- Sets the gap between a gear's bearing and the cover plate that the gear hangs from, in a robot's waist drive.
- Fixed axle through the middle, 40 mm.
- Below: inner ring of a 3208 bearing, face from 40 to 54 mm across. The outer ring and the gear's lip turn round it and must not be touched.
- Above: flat underside of the cover, 35.8 mm over the inner ring.
- A lock nut clamps the stack with up to 20 kN.
- Gear oil all round.
- 400 a year.

This piece only has to be the right length, square at its ends and clear of whatever turns. It is 35.8 mm long. The bore of 40.2 mm slides over the axle without binding.

Outside I take 50 mm. That covers most of the inner ring's face and stays 2 mm inside its edge all round, so the turning parts run free. The wall of 4.9 mm has a section of 694 mm². Under 20 kN it sees 29 MPa, which mild steel bears easily.

It is turned from thick-walled tube and parted off, so little metal is cut away. The edges are chamfered 0.6 mm. It lives in oil, so it needs no coating.

The part in build123d (millimetres):

```python
"""Idler spacer. Z = 0 is the underside of the bearing; the spacer stands on its inner ring, at z = 30.2."""

import math
from build123d import *

LEAD_IN = 0.6
DECK_PAD = 406
GEAR_Z = 340
IDLER_BEARING = 30.2
IDLER_SPACER = [(40.2, IDLER_BEARING), (50, IDLER_BEARING), (50, DECK_PAD - GEAR_Z), (40.2, DECK_PAD - GEAR_Z)]


def broken(profile, edge):
    """A profile as (radius, z), with its outside corners chamfered."""
    points = [Vector(d / 2, z) for d, z in profile]
    sense = sum(a.cross(b).Z for a, b in zip(points, points[1:] + points[:1]))
    out = []
    for a, p, b in zip(points[-1:] + points, points, points[1:] + points[:1]):
        come, go = (p - a).normalized(), (b - p).normalized()
        sharp = edge and p.X > 0 and come.cross(go).Z * math.copysign(1, sense) > 0.9 and min((p - a).length, (b - p).length) > 2 * edge
        out += [p - come * edge, p + go * edge] if sharp else [p]
    return [(p.X, p.Y) for p in out]


def turned(profile, edge=0, mode=Mode.ADD):
    with BuildSketch(Plane.XZ) as half:
        Polygon(*broken(profile, edge), align=None)
    revolve(half.sketch.faces(), Axis.Z, mode=mode)


profile = IDLER_SPACER
edge = LEAD_IN

with BuildPart() as piece:
    turned(profile, edge)

result = piece.part
```
